Background: a drone's equipment pod hangs under two crossed bars. This is its upper half, which also ties the four arms together. z is from the ground, x forward.

Requirements:
- Bars: undersides at z 34, along the diagonals. Pilots for 1.7 mm thread-forming screws 48 mm out on each diagonal, 6 mm to either side.
- Lower half: meets at z 23.8, 100 mm square with 30 mm corners; its screws, also 1.7 mm thread-forming, come up on a 70 mm square to z 27.9.
- Flight board: 44 mm square, aligned with the bars, goes in from below to z 33 with plugs and leads on all four sides.
- Camera dampers: 3 mm necks, 1 mm long, from z 31 to 32, at x 36, y ±16 and x 25, y ±27.
- Battery hook: 10 mm wide with a 2.4 mm central slot, bearing forward of x -48.5 up to z 25.1; pull 50 N rearward.
- A pack put in upside down has its runners at z 21.5 to 23.4, y 16.5 to 18.5, and must be stopped. The right way up, it is 33 mm wide there.
- Stray water must stay off the board.
- 50,000 a year.

Tying four arms takes a closed ring, so the chassis is a shallow ABS shell with 1.0 mm walls and a rounded crest that meets the bars where the screws pass. Inside the crest a dish sinks to z 32, which puts the 1 mm plate where the dampers need it.

The opening is two crossed rectangles, 64 by 45 mm, in line with the bars. The 44 mm board passes through, and the longer ends leave room for plugs. A lip round the opening keeps water in the dish, and four gutters drain it.

The hook bears on a ledge about 1.5 mm thick. At 50 N over 1.3 by 7.6 mm the pressure is 5 MPa. Five ribs carry the ledge forward to a cross beam 52 mm long, so the thin rear wall doesn't take the pull alone. Two baffles reach down to z 20 and catch the runners of an inverted pack. It parts at the rim and needs no slides.

CAD program (FreeCAD, mm):

```python
"""Pod chassis."""

import math
import FreeCAD as App
import Part
from FreeCAD import Vector

WALL, RIB, DRAFT, BOSS_DRAFT, SHUT_DRAFT = 0.9, 1.0, 1.0, 0.6, 3.0
PILOT_D = 1.35
CLEAR_D = 2.0
BOSS_D = 3.4
BAR_Z = 34  # underside above the floor
POD_SCREW_AT = 48
POD_SCREW_Y = 6
POD_W = 100
POD_R = 30
CREST_W, DISH_W, DISH_R = 88.6, 84.6, 36
POD_SEAM = 23.8
POD_SHOULDER = 26.5
DISH_Z = 32
OPENING_L, OPENING_W, OPENING_R = 64, 45, 8  # the cross-shaped way for wires and air under the bars; a lip round it keeps water out
DRAIN_Y, DRAIN_W = 19, 3  # a gutter under each arm empties the dish
CORNER_SCREWS = 70
CHASSIS_WALL = 1.0
CASE_W = 33
BAFFLE_FROM, BAFFLE_TO, BAFFLE_Z = -33, -29, 20  # they stop the runners of a pack that is upside down
LATCH_W = 12
LEDGE_T = 1.5
LEDGE_W = 24
LEDGE_RIB = 12
LEDGE_BEAM = 52
LEDGE_EASE = 0.5
TILT_AT = 37.5
FRONT_DAMPER, REAR_DAMPER = (-1.5, 16), (-12.5, 27)
DAMPER_NECK = 3

UP = Vector(0, 0, 1)


def slope(angle):
    return math.tan(math.radians(angle))


def square(side):
    return [(x * side / 2, y * side / 2) for x in (1, -1) for y in (1, -1)]


def pair(x, y):
    return [(x, y), (x, -y)]


def copies(shape, points):
    return [shape.translated(Vector(x, y, 0)) for x, y in points]


def on_arms(shape, points):
    """Copies of the shape on the four diagonal arms, x along the arm."""
    return [s.rotated(Vector(0, 0, 0), UP, 45 + 90 * i) for i in range(4) for s in copies(shape, points)]


def outline(length, width, z, r=0.0):
    """A rectangle at height z, with rounded corners if r is given."""
    x, y = length / 2 - r, width / 2 - r
    corners = [Vector(x, y, z), Vector(-x, y, z), Vector(-x, -y, z), Vector(x, -y, z)]
    if not r:
        return Part.makePolygon(corners + corners[:1])
    arcs = [Part.makeCircle(r, c, UP, 90 * i, 90 * i + 90) for i, c in enumerate(corners)]
    edges = []
    for i, arc in enumerate(arcs):
        edges += [arc, Part.makeLine(arc.Vertexes[-1].Point, arcs[(i + 1) % 4].Vertexes[0].Point)]
    return Part.Wire(edges)


def post(d, z_from, z_to, taper):
    """A round post of diameter d at z_from that widens by its taper toward z_to."""
    low, high = sorted((z_from, z_to))
    wide = d / 2 + (high - low) * slope(taper)
    r_low, r_high = (d / 2, wide) if z_from < z_to else (wide, d / 2)
    return Part.makeCone(r_low, r_high, high - low, Vector(0, 0, low))


def pilot(z_floor, z_mouth):
    """The cored hole for a thread-forming screw, 0.8 d where the screw grips."""
    return post(PILOT_D - 2 * (abs(z_mouth - z_floor) - 2.5) * slope(BOSS_DRAFT), z_floor, z_mouth, BOSS_DRAFT)


def pad(length, width, z_from, z_to, taper=BOSS_DRAFT, r=0.0):
    """A block of that size at z_from that narrows by its taper toward z_to."""
    inward = abs(z_to - z_from) * slope(taper)
    start = outline(length, width, z_from, r)
    end = outline(length - 2 * inward, width - 2 * inward, z_to, r - inward if r else 0.0)
    return Part.makeLoft([start, end], True, True)


def edges_at(shape, z):
    return [e for e in shape.Edges if all(abs(v.Z - z) < 1e-4 for v in e.Vertexes)]


def chassis_body(inset):
    """The upper part of the pod: a short skirt, a sloping flank, a rounded crest and a sunken dish."""
    flank = math.atan((POD_W - CREST_W) / 2 / (BAR_Z - POD_SHOULDER))
    out = (POD_SHOULDER - POD_SEAM + 1) * math.tan(flank) - inset / math.cos(flank)
    dish = 1 + inset * math.sqrt(2)
    top = BAR_Z - inset
    # the skirt and the flank meet at this height above the seam
    skirt = (out + inset - math.tan(flank)) / (math.tan(flank) - slope(DRAFT))
    rings = [
        (-inset, POD_SEAM),
        (-inset - skirt * slope(DRAFT), POD_SEAM + skirt),
        (out - (top - POD_SEAM + 1) * math.tan(flank), top),
    ]
    body = Part.makeLoft([outline(POD_W + 2 * d, POD_W + 2 * d, z, POD_R + d) for d, z in rings], True, True)
    body = body.makeFillet(3 - inset, edges_at(body, POD_SEAM + skirt))
    body = body.cut(pad(DISH_W + 2 * dish, DISH_W + 2 * dish, BAR_Z + 1, DISH_Z - inset, 45, DISH_R + dish))
    body = body.makeFillet(1.6 - inset, edges_at(body, top))
    gutter = pad(24, DRAIN_W + 2 * inset, BAR_Z + 1, DISH_Z - inset, SHUT_DRAFT)
    return body.cut(on_arms(gutter, [(POD_W / 2 - 5, DRAIN_Y)]))


DAMPERS = [*pair(*FRONT_DAMPER), *pair(*REAR_DAMPER)]


def opening(out, z, height):
    plan = Part.Face(outline(OPENING_L + 2 * out, OPENING_W + 2 * out, z, OPENING_R + out))
    block = plan.extrude(Vector(0, 0, height))
    return [block.rotated(Vector(0, 0, 0), UP, turn) for turn in (45, -45)]


def ledge_chamfer():
    """The hook's ramp meets the rim here."""
    half = LATCH_W / 2 + 1
    points = [(LEDGE_EASE + 1, -1), (0, LEDGE_EASE), (-1, LEDGE_EASE), (-1, -1), (LEDGE_EASE + 1, -1)]
    profile = Part.makePolygon([Vector(x - POD_W / 2, -half, z + POD_SEAM) for x, z in points])
    return Part.Face(profile).extrude(Vector(0, 2 * half, 0))


beam, baffle_y, baffle_t = LEDGE_RIB - POD_W / 2, CASE_W / 2 + 1.2, RIB + 0.4

parts = copies(post(BOSS_D, POD_SEAM, BAR_Z, BOSS_DRAFT), square(CORNER_SCREWS))
# the ledge that the battery's hook bears on, and its ribs
parts += copies(pad(2 * LEDGE_T + 0.1, LEDGE_W, POD_SHOULDER + 2, POD_SEAM), [(-POD_W / 2, 0)])
parts += copies(
    pad(2 * LEDGE_RIB, RIB + 0.2, BAR_Z, POD_SEAM),
    [(-POD_W / 2, 0), *pair(-POD_W / 2, LATCH_W / 2 + 0.2), *pair(-POD_W / 2, LEDGE_W / 2 - 1)],
)
parts += copies(pad(RIB + 0.2, LEDGE_BEAM, BAR_Z, POD_SEAM), [(beam, 0)])
bosses = parts[0].multiFuse(parts[1:]).removeSplitter()
bosses = bosses.common(chassis_body(WALL / 2))
baffle = pad(BAFFLE_TO - beam, baffle_t, DISH_Z - WALL / 2, BAFFLE_Z)
bosses = bosses.multiFuse(copies(baffle, pair((beam + BAFFLE_TO) / 2, baffle_y))).removeSplitter()
notch = pad(BAFFLE_FROM - beam + 1, 2 * baffle_t, BAFFLE_Z - 1, POD_SEAM)
bosses = bosses.cut(copies(notch, pair((beam - 1 + BAFFLE_FROM) / 2, baffle_y)))

chassis = chassis_body(0).cut(chassis_body(CHASSIS_WALL))
chassis = chassis.fuse(bosses).removeSplitter()
chassis = chassis.cut(ledge_chamfer())
chassis = chassis.cut(copies(pilot(BAR_Z - 1.5, POD_SEAM), square(CORNER_SCREWS)))
chassis = chassis.multiFuse(opening(CHASSIS_WALL, DISH_Z, BAR_Z - DISH_Z)).removeSplitter()

holes = opening(0, DISH_Z - 2, 5)
holes += on_arms(
    Part.makeCylinder(CLEAR_D / 2 + 0.1, 5, Vector(0, 0, DISH_Z - 2)),
    pair(POD_SCREW_AT, POD_SCREW_Y),
)
holes += copies(
    Part.makeCylinder(DAMPER_NECK / 2, 5, Vector(0, 0, DISH_Z - 2)),
    [(TILT_AT + x, y) for x, y in DAMPERS],
)
chassis = chassis.cut(holes).removeSplitter()

result = chassis
Part.show(result)
```
